A screen head sits on a robot's mast, leaning back 30 degrees, and this part joins the two from inside the head. 500 a year, indoors.

Datum is the centre of the mast's flat top, 50 deep and 90 wide; x forward, mm. The mast has M6 threads at x ±15, y ±34, and its cables come up at x 2 through a rubber grommet for a 26 hole.

The head's plastic back has its inner face in a plane leaning back 30 degrees, through the point 32.4 behind and 8.3 above the datum. Measured up that slope from the point, M4 screws enter from behind at 16 and 74, y ±22. A circuit board needs M3 threads at 25 and 65, y ±35, on the front side.

People push the head with 150 N, up to 151 above the mast. Only the screws into the mast are reachable from above.

Two flat faces at a fixed angle make this a job for bent sheet: one laser cut, one bend. The foot lies on the mast, and the web leans back against the head's shell, with 120 degrees between them.

The push gives 150 N × 151 mm = 23 N·m at the foot. The weakest line runs through the two rear M6 holes. At 84 mm wide and 4 mm thick, less two 6.6 mm holes, the stress there is about 120 MPa, well under the 235 MPa yield of S235. At 3 mm it would be 213 MPa, and the head would sway more.

The 4 mm also gives the M4 screws one diameter of thread and the M3 screws a little more, so no loose nuts are needed inside the head. The width stays 3 mm inside the mast on each side. The foot has the 26 mm hole for the cables' grommet. The web ends 84 mm up the slope, 10 mm past the upper screws.

The part in build123d (millimetres):

```python
"""Head bracket. It lies on the mast's top and on the back of the rear shell.

It is drawn in its place on the robot, whose origin is on the floor: the datum, the centre of the mast's top, is at x 395, y 0, z 1133.
"""

import math
from build123d import *

THIN_WALL = 2.5
MAST_X = 395
MAST_DEEP = 50
MAST_TOP = 1133
HEAD_AT, HEAD_LEAN = (418.5, 0, 1173.5), 30
HEAD_FRONT_ROWS = ((0, 87, 125.5, -125.5, 0.5, 12), (-40, 89, 151, -145, 6, 18))
HEAD_REAR_ROWS = (HEAD_FRONT_ROWS[-1], (-50, 88.3, 150.4, -133, 5, 19), (-59, 85.5, 148, -121, 4, 20), (-67, 78, 140, -106, 3, 20))
SHEET = 4
MAST_PORTS = [(x, y) for x in (-15, 15) for y in (-34, 34)]
MAST_CABLE_HOLE = 26
HEAD_BACK = HEAD_REAR_ROWS[-1][0]
BRACKET_W, BRACKET_TOP = 84, 84
BRACKET_SCREWS = [(x, y) for x in (-22, 22) for y in (16, 74)]
HEAD_BOARD_Y = 45
HEAD_BOARD_HOLES = (70, 40)
CLEAR = {3: 3.4, 4: 4.5, 5: 5.5, 6: 6.6, 8: 9, 10: 11}  # clearance holes


def square_points(along, across):
    return [(x * along / 2, y * across / 2) for x in (-1, 1) for y in (-1, 1)]


def bent_section(points, thickness):
    """Sheet bent along a middle line, with an inside radius of one thickness."""
    points = [Vector(p) for p in points]
    normals = [(b - a).normalized().rotate(Axis.Z, 90) for a, b in zip(points, points[1:])]
    mitres = [normals[0], *((m + n) / (1 + m.dot(n)) for m, n in zip(normals, normals[1:])), normals[-1]]
    left, right = ([p + m * (side * thickness / 2) for p, m in zip(points, mitres)] for side in (1, -1))
    with BuildSketch() as section:
        Polygon(*[(p.X, p.Y) for p in right + left[::-1]], align=None)
        for k in range(1, len(points) - 1):
            inner, outer = (left[k], right[k]) if normals[k - 1].cross(normals[k]).Z > 0 else (right[k], left[k])
            for corner, radius in ((inner, thickness), (outer, 2 * thickness)):
                fillet(section.vertices().sort_by_distance(corner)[0], radius)
    return section.sketch


HEAD = Plane(HEAD_AT, (0, 1, 0), Vector(1, 0, 0).rotate(Axis.Y, -HEAD_LEAN)).location
BRACKET_FACE = HEAD_BACK + THIN_WALL + SHEET  # the side toward the screen


def in_head(x, y, z):
    return (HEAD * Pos(x, y, z)).position


top, foot = in_head(0, BRACKET_TOP, BRACKET_FACE - SHEET / 2), MAST_TOP + SHEET / 2
knee = top.X + (top.Z - foot) * math.tan(math.radians(HEAD_LEAN))
with BuildPart() as bracket:
    with BuildSketch(Plane.XZ):
        add(bent_section([(MAST_X + MAST_DEEP / 2 - 2, foot), (knee, foot), (top.X, top.Z)], SHEET))
    extrude(amount=BRACKET_W / 2, both=True)
    with Locations(*[(MAST_X + x, y, foot) for x, y in MAST_PORTS]):
        Hole(CLEAR[6] / 2, SHEET)
    with Locations((MAST_X + 2, 0, foot)):
        Hole(MAST_CABLE_HOLE / 2, SHEET)
    with Locations(*[HEAD * Pos(x, y, BRACKET_FACE - SHEET / 2) for x, y in BRACKET_SCREWS]):
        Hole(4 / 2, SHEET)
    with Locations(*[HEAD * Pos(x, HEAD_BOARD_Y + y, BRACKET_FACE - SHEET / 2) for x, y in square_points(*HEAD_BOARD_HOLES)]):
        Hole(3 / 2, SHEET)

result = bracket.part
```
